This is the small gear of a hand winch, and its teeth also serve as the ratchet. It is built up from three equal pieces side by side, filling 7.5 mm on the shaft; you design the piece. That makes 180,000 a year.

On the shaft it meets a hexagon 13 mm across flats. It drives a 43-tooth gear, 5 mm wide, of module 2.25, 25 degree pressure angle and profile shift 0.2, at 65.15 mm centres. The ratio must be near 3. A 4 mm thick pawl drops between the teeth and must hold in both directions.

The worst tooth force is 2.1 kN, when someone forces the crank. At rated load the pawl pushes with about 580 N. Assemblers should not have to look which way up a piece lies. Teeth are greased but open to rain.

Fourteen teeth give 43/14 = 3.07. At 25 degrees undercutting only starts below about 11 teeth, so the roots stay full. Module, angle and 0.2 profile shift match the gear. Ordinary gear teeth are symmetrical, so the pawl can hold either way.

At this volume I blank each piece complete from 2.5 mm C45 sheet in a compound die. The teeth are 3.8 mm thick at the pitch circle, well over the sheet thickness, so the punch is sturdy. The pieces are hardened and tempered for the pawl's blows, then zinc plated and baked.

The hexagonal hole is 13.1 mm across flats, 0.1 mm over the shaft. A tooth gap lies on two opposite corners, which makes the plate the same either way up. The teeth line up when these corners do, whichever face is up. Even there 5.8 mm of steel remains between corner and tooth root.

CAD program (OpenSCAD, mm):

```openscad
// Pinion. One plate of the stack.

$fn = 96;

function polar(r, angle) = r * [cos(angle), sin(angle)];
function degrees(x) = x * 180 / PI;

AXLE = [45.5, 72];
CENTRES = 65.15;  // 0.45 of backlash; the bearings' play moves the centres 0.3 either way
MESH_ANGLE = 30;
SHAFT = AXLE - polar(CENTRES, MESH_ANGLE);
PIVOT = [-40.5, 63];
MODULE = 2.25;
PRESSURE_ANGLE = 25;
SHIFT = 0.2;
BACKLASH = 0.15;
ROOT_FILLET = 0.6;
PINION_TEETH = 14;
PINION_PLATE = 2.5;
PAWL_FREE = atan2(SHAFT.y - PIVOT.y, SHAFT.x - PIVOT.x);  // the pawl points at the shaft
CLICK = 360 / PINION_TEETH;
PINION_TURN = PAWL_FREE + 2.5 * CLICK;  // a gap faces the pawl's pivot
SEAT_FLATS = 13;
SEAT_PLAY = 0.1;
CRANK_TURN = PINION_TURN + 120 + CLICK / 2;  // a gap lies on a corner of the hexagon, so a plate fits either way up

// Points of the arc from a through b to c, without c itself.
function arc(a, b, c) =
    let (
        u = b - a,
        v = c - a,
        d = 2 * cross(u, v),
        centre = a + [v.y * (u * u) - u.y * (v * v), u.x * (v * v) - v.x * (u * u)] / d,
        from = a - centre,
        to = c - centre,
        start = atan2(from.y, from.x),
        ccw = (atan2(to.y, to.x) - start + 720) % 360,
        sweep = d > 0 ? ccw : ccw - 360,
        n = ceil($fn * abs(sweep) / 360)
    )
    [for (i = [0 : n - 1]) centre + polar(norm(from), start + sweep * i / n)];

// An involute wheel with one tooth on +x.
module toothed(teeth) {
    pitch_r = MODULE * teeth / 2;
    base_r = pitch_r * cos(PRESSURE_ANGLE);
    root_r = pitch_r + MODULE * (SHIFT - 1.25);
    tip_r = pitch_r + MODULE * (SHIFT + 1);
    half = degrees((MODULE * (PI / 2 + 2 * SHIFT * tan(PRESSURE_ANGLE)) - BACKLASH) / (2 * pitch_r)
        + tan(PRESSURE_ANGLE)) - PRESSURE_ANGLE;

    function flank(r, side, turn) =
        let (roll = acos(min(base_r / r, 1)))
        polar(r, turn + side * (half - degrees(tan(roll)) + roll));

    radii = [root_r + ROOT_FILLET, (root_r + tip_r) / 2, tip_r];
    step = 360 / teeth;

    polygon([
        for (k = [0 : teeth - 1])
            let (
                turn = k * step,
                rising = [for (r = radii) flank(r, -1, turn)],
                falling = [for (r = radii) flank(r, 1, turn)]
            )
            each concat(
                arc(rising[0], rising[1], rising[2]),
                [rising[2]],
                arc(falling[2], falling[1], falling[0]),
                arc(falling[0], polar(root_r, turn + step / 2), flank(radii[0], -1, turn + step))
            )
    ]);
}

module seat() {
    circle(d = (SEAT_FLATS + SEAT_PLAY) / cos(30), $fn = 6);
}

linear_extrude(PINION_PLATE)
    difference() {
        rotate(PINION_TURN - CRANK_TURN)
            toothed(PINION_TEETH);
        seat();
    }
```
